Design one half of the long tapered stem that joins a trumpet's bell bow to its flare; two halves make a stem, 6,000 halves a year. Distances run from the bow's end face.

- Bow: 12.7 mm outside, 11.5 mm bore, opened to 12 mm for a depth of 4 mm.
- Saddles: centred at 80.5 and 127.5 mm, for stem diameters of 15.0 and 16.3 mm. The second ends at 136.5 mm.
- Braces to the leadpipe: soldered on from -14 to 20 mm, across the joint with the bow, and from 213 to 247 mm.
- Flare: begins at 352 mm, 33.8 mm inside, 0.6 mm thick, its wall opening at 8.3° to the axis.

The inside must be smooth, without steps, since it shapes the sound. A knock on the flare's rim puts 50 N across the stem at 424 mm. Keep it light. We can close a tapered tube from one sheet only up to 200 mm long.

At 352 mm the stem is too long to close from one sheet, so I split it lengthwise and press each half from soft C260 brass. The halves are brazed together, and the seams are hammered and spun smooth on a mandrel.

A straight cone runs to 134 mm, almost to the end of the second saddle. Two tangent arcs, of 4,500 and 250 mm radius, then bring the wall to the flare's diameter and slope without a step.

At the small end a spigot 4 mm long and 11.95 mm outside enters the bow, so the joint is flush inside and out.

The wall is 0.6 mm, like the flare. Where the stem leaves the second saddle, the knock gives 50 x 287 mm over 116 mm³, or 124 MPa, if the second brace takes none of it. It will take a share, which I have not worked out; past that brace the knock gives 50 x 177 mm over 221 mm³, or 40 MPa. Soft brass yields at 75 to 150 MPa, depending on its grain, so there may be no margin; I accept that risk for the weight until a knock test.

The model, in CadQuery:

```python
"""Bell stem half. Stem and flare are brazed on the bell's mandrel, and their seams are hammered and spun smooth there.

The stem's axis is y. The bow's end face lies at y = -104, and the flare is toward +y.
"""

import math

import cadquery as cq

BELL_WALL = 0.6
BOW = 12.7
BOW_BORE = BOW - 2 * BELL_WALL
JOINT_Y, JOINT_L, JOINT_D = -104, 4, 12  # the half lap of bow and stem, flush inside and out
CONE_Y, CONE_D = 30, 16.5  # where the cone ends
STEM_ARCS = [(4500, 2.5), (250, 5)]


def bell_line(grow, arcs):
    """The points of the bell's inside, or of what lies so far out from it: radius along x, length along y.

    The cone's two ends come first, then the middle and the end of each arc.
    """
    start = (BOW_BORE / 2 + grow, JOINT_Y)
    x, y = CONE_D / 2 - BELL_WALL + grow, CONE_Y
    points = [start, (x, y)]
    heading = math.atan2(y - start[1], x - start[0])
    for radius, angle in arcs:
        r = radius - grow
        for _ in range(2):
            turned = heading - math.radians(angle / 2)
            x += r * (math.sin(heading) - math.sin(turned))
            y += r * (math.cos(turned) - math.cos(heading))
            heading = turned
            points.append((x, y))
    return points


inside, outside = bell_line(0, STEM_ARCS), bell_line(BELL_WALL, STEM_ARCS)
joint_r = (JOINT_D - 0.05) / 2

result = (
    cq.Workplane("XY")
    .moveTo(BOW_BORE / 2, JOINT_Y - JOINT_L)
    .lineTo(*inside[0])
    .lineTo(*inside[1])
    .threePointArc(inside[2], inside[3])
    .threePointArc(inside[4], inside[5])
    .lineTo(*outside[5])
    .threePointArc(outside[4], outside[3])
    .threePointArc(outside[2], outside[1])
    .lineTo(*outside[0])
    .lineTo(joint_r, JOINT_Y)
    .lineTo(joint_r, JOINT_Y - JOINT_L)
    .close()
    .revolve(180, (0, 0, 0), (0, 1, 0))
)
```
